Inside an RF generator, the mains filter must be screened from the radio-frequency parts, the controller and any water leak. Please design that screen.

The filter board is 88 x 82 and its parts reach 33 above an earthed cold plate. Take the board's centreline and the plate's rear edge as datum. The board runs from 56 in front of that edge to 26 behind it. It stands on M3 posts, 38 either side, 6 and 50 in front of the edge; their studs screw into the plate.

The mains inlet, 21 square, comes from the rear. Its inner end is 35 behind the edge, 22 to the right, and its underside is 3.5 below the plate's top. Three leads with lugs go forwards through a bought grommet that needs a 16 mm hole. The inlet's earth lead drops from its inner end to a stud 22 below the plate's top.

A water pipe, 10 in diameter and at up to 6.9 bar, runs out rearwards past the plate's edge, 16 to the left and with its centre 6.9 below the plate's top. Its brazed joint begins 44 behind the edge.

Room: 48 to the left, 55 to the right, 67 forwards, 42 rearwards, 35 high. The case's earthed cover closes the top, at most 36.5 above the plate. There is no load beyond the board. One per product, 800 a year.

With the case's cover as its lid, the screen needs a floor and four sides and carries almost nothing, so I cut it from 1.5 mm 5052 sheet and bend up a tray, 95 x 98 and 34 high. The plate earths it, and the board's own posts clamp the floor through four 3.4 mm holes, so it needs no screws of its own.

The corners aren't welded. Each wall stops 3.5 short, just past the 3 mm outside radius of the bends, which leaves slots under 3 mm wide. At 13.56 MHz the wavelength is 22 m, so slots 34 mm long leak very little and welding would gain nothing against radio frequency. The gap under the cover is up to 2.5 high and runs all round, but its 386 mm are still under a fiftieth of the wavelength.

At the rear a notch 26 wide goes 26 up the wall and 15 into the floor. The inlet reaches 17.5 up, and the 8 of wall left above the notch press on the foam under the cover. The floor has to be cut too, because the inlet hangs below it and its earth lead drops through just in front. The grommet's hole is in the front wall, 30 left of the middle and 23 up.

The bare tray does not keep out every water leak: the notch leaves 26 x 12 of open floor in front of the inlet, and the rear corners and the gap under the cover are open too, so spray from the pipe or its joint can reach live terminals. A 1 mm silicone rubber sheet, 42 x 57, is therefore glued over the notch from outside, where it laps the metal by 8. It is slit to close round the inlet and its earth lead, with one slit joining the two, so that both slide in from the rear. Both rear corners are sealed with neutral-cure silicone. Sheet and seals go on before the tray is fitted, as the rear wall is hard to reach afterwards.

I ask the cover's designer for strips of soft closed-cell silicone foam, 6 wide, glued to the inside of the cover over the rear and side walls, flush with the walls' outer faces. They are 4 thick, and the walls squeeze them to 2.5 and so close the gap. Over the left wall, where the cover comes down to between 1 and 2 above the tray, 2.5 thick is enough. The front wall faces away from the pipe and its joint, so its corners, its gap and the grommet stay unsealed.

CAD program (OpenSCAD, mm):

```openscad
// Shield. A tray that parts the inlet and the mains filter from RF, controller and water.
// Origin: underside of the floor, in the middle of the tray. That is on the board's centreline,
// 11 in front of the plate's rear edge; +y points rearwards.
// The _AT values are places in the whole generator; only their differences count here.

$fn = 96;
eps = 0.01;

SHEET = 1.5;
BEND_R = 1.5;
CLEAR = 3.4;  // M3
SHIELD_AT = [-50, 439];
SHIELD = [95, 98, 34];
SHIELD_CORNER = 3.5;
SHIELD_NOTCH = [26, 15, 26];  // width, depth into the floor, height up the wall
GROMMET = 16;
SHIELD_GROMMET = [-30, 23];
INLET_AT = [-28, 13];
MAINS_HOLES = [for (x = [-38, 38], y = [-35, 9]) [x, y]];

MAINS_AT = [SHIELD_AT[0], 435];
SHIELD_HOLES = [for (p = MAINS_HOLES) p + [0, MAINS_AT[1] - SHIELD_AT[1]]];
NOTCH_X = INLET_AT[0] - SHIELD_AT[0];

length = SHIELD[0];
width = SHIELD[1];
high = SHIELD[2];

module rectangle_rounded(x, y, r) {
    offset(r = r)
        square([x - 2 * r, y - 2 * r], center = true);
}

// Section of a sheet with a square bend at each side.
module channel(span, leg) {
    translate([0, leg])
        difference() {
            rectangle_rounded(span, 2 * leg, BEND_R + SHEET);
            rectangle_rounded(span - 2 * SHEET, 2 * (leg - SHEET), BEND_R);
            translate([-span / 2 - eps, 0])
                square([span + 2 * eps, leg + eps]);
        }
}

difference() {
    union() {
        rotate([90, 0, 0])
            linear_extrude(width - 2 * SHIELD_CORNER, center = true)
                channel(length, high);
        rotate([90, 0, 90])
            linear_extrude(length - 2 * SHIELD_CORNER, center = true)
                channel(width, high);
    }

    // Notch for the inlet, through the floor and the wall; a slit rubber sheet, glued on outside, closes it
    translate([NOTCH_X - SHIELD_NOTCH[0] / 2, width / 2 - SHIELD_NOTCH[1], -eps])
        cube([SHIELD_NOTCH[0], SHIELD_NOTCH[1] + eps, SHIELD_NOTCH[2] + eps]);

    // Screw holes in the floor
    for (p = SHIELD_HOLES)
        translate([p[0], p[1], -eps])
            cylinder(d = CLEAR, h = SHEET + 2 * eps);

    // Grommet hole in the wall at -y
    translate([SHIELD_GROMMET[0], 0, SHIELD_GROMMET[1]])
        rotate([90, 0, 0])
            cylinder(d = GROMMET, h = width / 2 + eps);
}
```
